This hollow shaft carries a welding robot's forearm and turns it ±190°. Zero is the rear face of its bearing, forward positive.

- Crossed roller bearing, bore 90, 16 wide; the inner ring reaches 103 and must be clamped.
- Drive ring behind: spigot 59.98 up to 5.5, a step at 0.5, and seven M5 threads on a 72 circle, 45° apart, with none at 90°.
- Lip seal for a 105 shaft, from 20 to 28.
- Forearm face at 30: pilot bore 60, 5 deep; eight 6.6 holes on a 70 circle from 22.5°; a 6 mm dowel at radius 45, 22.5°.
- A 54.6 liner passes through the middle, and a 9 mm wire bundle at radius 37.5, 90°.

Torque peaks at 92 N m, and the static bending moment is 110 N m. Grease behind the seal, spatter in front. 1,500 a year.

Bearing and seal both want a true surface, and the seal a hard one too. C45 as delivered, at some 200 HB, is too soft for a lip with spatter about, but it hardens well. So the shaft is turned and drilled, induction-hardened to 55 HRC at the 105 seal track, then ground at the 90 journal and the track.

The rear end stops at 1, which leaves 0.5 to the drive ring's step. The seven M5 screws therefore pull a 98 shoulder against the bearing's inner ring and clamp it. The grip is on that ring's faces, between 90 and 98, so its mean radius is 47. At 9 kN each and a friction of 0.1, the screws hold 7 × 9,000 × 0.1 × 0.047 = 296 N m, against 92.

Their heads sink 6 below the front face, so the forearm lies flat. It is centred on a 59.96 spigot, 4 high, clocked by the dowel, and held by eight M6 threads, 16 deep, between the M5 holes. The bore is 55, just clear of the liner. The wire bundle has a 10 mm hole in the place where no M5 screw stands.

The model, in CadQuery:

```python
"""J4 shaft."""

import math
import cadquery as cq

LEAD = 0.5  # lead-in chamfer
PLAY = 0.04
PITCH = {6: 1}  # ISO 261
CLEAR = {5: 5.5}  # ISO 273
DRILL_POINT = 140
J4_HOLLOW = 55
J4_BEARING_X, J4_SHOULDERS, ROOT_X = 220, (98, 118), 250
ROOT_PCD, ROOT_PILOT, ROOT_DOWEL_R = 70, 60, 45
COIL_OUTLET_R = 37.5
COIL_OUTLET_D = 10
J4_UNIT_OUT_PCD = 72  # flat, large-bore size 32 unit
RB9016 = (90, 130, 16)


def polar(r, angle):
    return r * math.cos(math.radians(angle)), r * math.sin(math.radians(angle))


def ring(pcd, count, start=None):
    """Points of a bolt circle, half a step off the first axis unless a start is given."""
    return [polar(pcd / 2, (180 / count if start is None else start) + 360 * k / count) for k in range(count)]


def cutter(d, depth, drill_d, drill_depth):
    """A tapped or reamed hole below the origin, with its pointed pilot drill."""
    tip = drill_depth + drill_d / 2 / math.tan(math.radians(DRILL_POINT / 2))
    return (
        cq.Workplane("XZ")
        .polyline([(0, -tip), (drill_d / 2, -drill_depth), (drill_d / 2, -depth), (d / 2, -depth), (d / 2, 0), (0, 0)])
        .close()
        .revolve(360, (0, 0), (0, 1))
    )


ROOT_DOWEL = polar(ROOT_DOWEL_R, 22.5)
J4_SHAFT_L, SHAFT_SINK, SHAFT_SCREWS = ROOT_X - J4_BEARING_X, 6, ring(J4_UNIT_OUT_PCD, 8, 90)[1:]

bore_r, seat_r, shoulder_r, flange_r = ROOT_PILOT / 2, RB9016[0] / 2, J4_SHOULDERS[0] / 2, 105 / 2
pilot_r, hollow_r = (ROOT_PILOT - PLAY) / 2, J4_HOLLOW / 2
seat_z, flange_z, top_z = RB9016[2], RB9016[2] + 2, J4_SHAFT_L + 4

# Points (radius, z)
J4_SHAFT = [
    (bore_r, 1 + LEAD), (bore_r + LEAD, 1),
    (seat_r - 1, 1), (seat_r, 2),
    (seat_r, seat_z), (shoulder_r, seat_z), (shoulder_r, flange_z),
    (flange_r - 1, flange_z), (flange_r, flange_z + 1),
    (flange_r, J4_SHAFT_L - 1), (flange_r - 1, J4_SHAFT_L),
    (pilot_r, J4_SHAFT_L),
    (pilot_r, top_z - LEAD), (pilot_r - LEAD, top_z),
    (hollow_r + LEAD, top_z), (hollow_r, top_z - LEAD),
    (hollow_r, 6), (bore_r, 6),
]

part = (
    cq.Workplane("XZ")
    .polyline(J4_SHAFT)
    .close()
    .revolve(360, (0, 0), (0, 1))
    .copyWorkplane(cq.Workplane("XY", origin=(0, 0, J4_SHAFT_L)))
    .pushPoints(SHAFT_SCREWS)
    .cboreHole(CLEAR[5], 10, SHAFT_SINK)
    .pushPoints([(0, COIL_OUTLET_R)])
    .hole(COIL_OUTLET_D)
)

tap = cutter(6, 16, 6 - PITCH[6], 16 + 3 * PITCH[6])
for x, y in ring(ROOT_PCD, 8):
    part = part.cut(tap.translate((x, y, J4_SHAFT_L)))

ream = cutter(6, 8, 6 - 0.2, 8 + 1)
part = part.cut(ream.translate((*ROOT_DOWEL, J4_SHAFT_L)))

result = part
```
